A thin gate wire has to leave a ceramic case filled with dry nitrogen. This piece brings it through the roof and becomes the last seal. Heights are from the roof's top.

- Roof: alumina, with a hole 2.5 mm across and 2 mm deep; below it a ledge and a 1.6 mm hole. The joint must be gas-tight.
- Wire: soft copper, 0.5 mm, in sleeving of 1.1 mm that reaches up to +1 mm. It is threaded from below as the case is closed.
- The top must then be shut gas-tight on the bare wire, with good contact.
- Outside, the last 4 mm must take a ferrule of 1.7 mm bore for the outer wire.
- Pulses of 0.5 A; -60 to 125 °C.
- 30,000 a year.

Brazed into alumina, the tube should shrink much as the ceramic does, so I cut it from drawn Kovar tube, 2.4 mm outside and 1.6 mm inside. It has 0.05 mm a side in the roof, stands on the ledge, and its bore continues the hole below, so the wire meets no step.

The top is left open until the wire is through, then swaged. The wall's section is 2.5 mm², so the bore closes on the 0.5 mm wire at about 1.86 mm outside. I swage on to 1.5 mm, which presses the metal hard onto the wire and makes the tube grow longer. The trimmed end is then fused.

The neck is 4 mm long and leaves 0.1 mm a side for solder in the ferrule. A 1.5 mm ramp leads back to the full diameter. The finished length is 14 mm.

The model, in OpenSCAD:

```openscad
// Gate tube. Its end is swaged onto the gate lead and welded shut; the swaged neck takes the solder cup.
// Drawn upright from its lower end, which stands on the ledge 2 mm below the roof's top.
// GATE_TUBE_Z and GATE_TOP_Z count from the case's seating face, 41 mm below the roof's top.

$fn = 96;

LEAD_D = 0.5;
GATE_TUBE_D = 2.4;
GATE_TUBE_BORE = 1.6;
GATE_TUBE_Z = 39;
GATE_TOP_Z = 53;
SWAGE_D = 1.5;  // the bore shuts on the lead at 1.85 outside
SWAGE_L = 4;
SWAGE_RAMP = 1.5;

top = GATE_TOP_Z - GATE_TUBE_Z;

// (radius, height) corners of one side of the wall, from the open end up to the neck
function side(d, neck) = [
    [d / 2, 0],
    [d / 2, top - SWAGE_L - SWAGE_RAMP],
    [neck / 2, top - SWAGE_L],
    [neck / 2, top]
];

function reversed(points) = [for (i = [len(points) - 1 : -1 : 0]) points[i]];

rotate_extrude()
    polygon(concat(side(GATE_TUBE_D, SWAGE_D), reversed(side(GATE_TUBE_BORE, LEAD_D))));
```
